With this part the owner of a robotic mower sets the cutting height, at nine positions 36 degrees apart. It sits in a well under a lid. Heights count from the well's floor, radii from the shaft.
- Shaft: a 10 mm D, flat 3.8 mm from its axis, slightly tapered, ending 11 mm up. A 3.9 mm screw enters its end from above.
- Floor: 4 mm holes every 36 degrees at 18 mm radius. A raised arc, 26.5 to 29.3 mm radius and 3 mm high, limits a 4 mm wide stop to 288 degrees.
- Two 6 mm balls with springs (10 coils of 0.7 mm stainless wire, 5.6 mm across, 20 mm long when free) click into the holes.
- Scale marks begin at 34 mm radius.
- Lid: 29 mm up; its ribs pass 35 mm to each side.
- The deck's weight turns the shaft back with 0.085 N m, and mowing shakes it. Wet hands, rain.

Holding comes first: the deck would turn the shaft back by itself. Two pockets, 6.5 mm wide and opposite each other at 18 mm radius, hold the balls and press each spring to 14.6 mm, about 9.6 N. A 6 mm ball in a 4 mm hole then resists with 9.6 x 0.89 x 2 x 18 mm = 0.3 N m, over three times the deck's pull.

The knob is moulded in ASA with 2 mm walls. A round skirt of 64 mm covers the holes and stop, and ends 1 mm above the floor and 2 mm short of the scale. Across it runs a grip 56 mm long and 25 mm wide, rising to 21 mm, well under the lid.

The hub's tapered D socket seats on the shaft, and the screw sinks into a well in the grip. A 4 mm rib inside the skirt meets the arc's ends, and a groove on top points at the scale.

CAD program (build123d, mm):

```python
"""Height knob, drawn about its shaft, with the well's floor at z = 218. Screwed on last, from above. Two sprung balls hold each step with 0.3 N m; the deck's weight turns the shaft, which is the upper end of the cam that lifts the deck, back with 0.085."""

import math
from build123d import *

THIN = 2.5
DRAFT, FINE_DRAFT = 0.7, 0.55
SMALL_ROUND = 1.0
PILOT = 3.1
CLEAR = 4.4
WELL_FLOOR = 218
CAM_D = (10, 3.8, 215)
CAM_TOP = 229
DETENT_R = 18
BALL_D = 6
KNOB_R, KNOB_HUB, KNOB_SKIRT, KNOB_TOP = 32, 15, 219, 239
KNOB_STOP_R, KNOB_STOP_WIDE = 26.5, 4


def lean(height, draft=DRAFT):
    return abs(height) * math.tan(math.radians(draft))


def whole(half):
    """All corners of a plan, clockwise, from those of its right half."""
    return [*half, *((x, -y, r) for x, y, r in reversed(half))]


def outline(corners, z=0.0, grow=0.0):
    """A closed line through clockwise corners (x, y, radius), moved outward by grow."""
    spots, bends = [Vector(x, y, z) for x, y, _ in corners], []
    for k, (spot, corner) in enumerate(zip(spots, corners)):
        come, go = (spot - spots[k - 1]).normalized(), (spots[(k + 1) % len(spots)] - spot).normalized()
        left, right = Vector(-come.Y, come.X), Vector(-go.Y, go.X)
        spot += (left + right) * (grow / (1 + left.dot(right)))
        turn = math.atan2(go.cross(come).Z, come.dot(go))
        radius = max(corner[2] + grow * math.copysign(1, turn), 0.3) if corner[2] else 0
        reach = radius * math.tan(abs(turn) / 2)
        bends.append((spot - come * reach, spot + (go - come).normalized() * radius * (1 / math.cos(turn / 2) - 1), spot + go * reach))
    edges = []
    for bend, following in zip(bends, bends[1:] + bends[:1]):
        if bend[0] != bend[2]:
            edges.append(Edge.make_three_point_arc(*bend))
        edges.append(Edge.make_line(bend[2], following[0]))
    return Wire(edges)


def tiers(*levels):
    """A solid with straight flanks through levels (half plan, z, grow)."""
    return Solid.make_loft([outline(whole(half), z, grow) for half, z, grow in levels], ruled=True)


def top_face(body):
    """The largest face that looks up."""
    return max((face for face in body.faces() if face.normal_at().Z > 0.5), key=lambda face: face.area)


def round_top(body, radius):
    return body.fillet(radius, top_face(body).edges())


def edges_at(body, *heights):
    """The edges that lie level at these heights."""
    return ShapeList(edge for edge in body.edges() if any(all(abs((edge @ at).Z - z) < 0.01 for at in (0, 0.5, 1)) for z in heights))


def inner_edges(body, *heights):
    """Where walls and bosses stand on the level faces at these heights."""
    level = [face for face in body.faces().filter_by(Plane.XY) if any(abs(face.center().Z - z) < 0.01 for z in heights)]
    return ShapeList(edge for face in level for wire in face.inner_wires() for edge in wire.edges())


def brick(x0, x1, y0, y1, z0, z1):
    return Solid.make_box(abs(x1 - x0), abs(y1 - y0), abs(z1 - z0), Plane((min(x0, x1), min(y0, y1), min(z0, z1))))


def rod(start, end, d, end_d=None):
    way = Vector(end) - Vector(start)
    plane = Plane(start, z_dir=way)
    return Solid.make_cone(d / 2, end_d / 2, way.length, plane) if end_d else Solid.make_cylinder(d / 2, way.length, plane)


def post(x, y, z0, z1, d):
    return rod((x, y, z0), (x, y, z1), d)


def stud(x, y, root, tip, d):
    """A drafted boss or core, d across at its tip."""
    return rod((x, y, root), (x, y, tip), d + 2 * lean(tip - root), d)


def pilot(x, y, mouth, end, d=PILOT):
    """A cored hole, d across at its mouth."""
    return rod((x, y, mouth), (x, y, end), d, d - 2 * lean(end - mouth, FINE_DRAFT))


def rib(a, b, root, tip, thick=1.6):
    """A drafted rib from a to b in plan, thick at its tip."""
    along = (Vector(b) - Vector(a)).normalized() * (thick / 2)
    side = Vector(-along.Y, along.X)
    corners = [(p.X, p.Y, 0) for p in (Vector(a) - along + side, Vector(b) + along + side, Vector(b) + along - side, Vector(a) - along - side)]
    return Solid.make_loft([outline(corners, root, lean(tip - root)), outline(corners, tip)], ruled=True)


def turned(profile):
    """A half section (r, z), swung about z."""
    return Solid.revolve(Face(Wire.make_polygon([(r, 0, z) for r, z in profile])), 360, Axis.Z)


def ring_of(count, shape, start=0.0):
    return [shape.rotate(Axis.Z, start + k * 360 / count) for k in range(count)]


BALL_POCKET_Z = KNOB_TOP - 2


def tapered_d(d, flat, wide, narrow):
    """A round with one flat, of these sizes at the height wide."""
    def section(z):
        less = lean(z - wide, FINE_DRAFT)
        return Wire(Face(Wire.make_circle(d / 2 - less, Plane.XY.offset(z))).cut(brick(flat - less, d, -d, d, z - 1, z + 1)).edges())
    return Solid.make_loft([section(wide), section(narrow)], ruled=True)


def d_shaft(z0, z1, grow=0.0):
    """The tapered D that joins cam and knob, between two heights."""
    d, flat, root = CAM_D
    less = lean(z0 - root, FINE_DRAFT) - grow
    return tapered_d(d - 2 * less, flat - less, z0, z1)


def knob_body(wall=0.0):
    foot = KNOB_SKIRT - wall
    grip = tiers(*(([(-KNOB_R + back, half, 8), (KNOB_R - back, half, 8)], z, -wall) for back, half, z in ((4, 12.5, foot), (5, 11.8, KNOB_TOP - wall))))
    knee, deck = WELL_FLOOR + 8 - wall / 2, WELL_FLOOR + 10 - wall
    body = turned([(0, foot), (KNOB_R - wall, foot), (KNOB_R - 0.15 - wall, knee), (KNOB_R - 2.3 - wall / 2, deck), (0, deck)]).fuse(round_top(grip, SMALL_ROUND + 2 - wall))
    return body.fillet(SMALL_ROUND, edges_at(body, knee) if wall else inner_edges(body, deck))


with BuildPart() as knob:
    add(knob_body())
    add(knob_body(2), mode=Mode.SUBTRACT)
    add(stud(0, 0, KNOB_TOP - 1, KNOB_SKIRT, KNOB_HUB))
    add(ring_of(2, stud(DETENT_R, 0, KNOB_TOP - 1, KNOB_SKIRT + 0.2, BALL_D + 3.4)))
    add(rib((0, KNOB_STOP_R + KNOB_STOP_WIDE / 2), (0, KNOB_R), WELL_FLOOR + 9, KNOB_SKIRT, KNOB_STOP_WIDE) & knob_body(1))
    add([post(0, 0, CAM_TOP, KNOB_TOP, CLEAR), stud(0, 0, KNOB_TOP, CAM_TOP + THIN, 9)], mode=Mode.SUBTRACT)
    add([d_shaft(KNOB_SKIRT - 1, CAM_TOP, 0.1), *ring_of(2, pilot(DETENT_R, 0, KNOB_SKIRT, BALL_POCKET_Z, BALL_D + 0.5))], mode=Mode.SUBTRACT)
    add(brick(KNOB_R - 14, KNOB_R - 6, -0.6, 0.6, KNOB_TOP - 0.5, KNOB_TOP + 1), mode=Mode.SUBTRACT)

result = knob.part
```
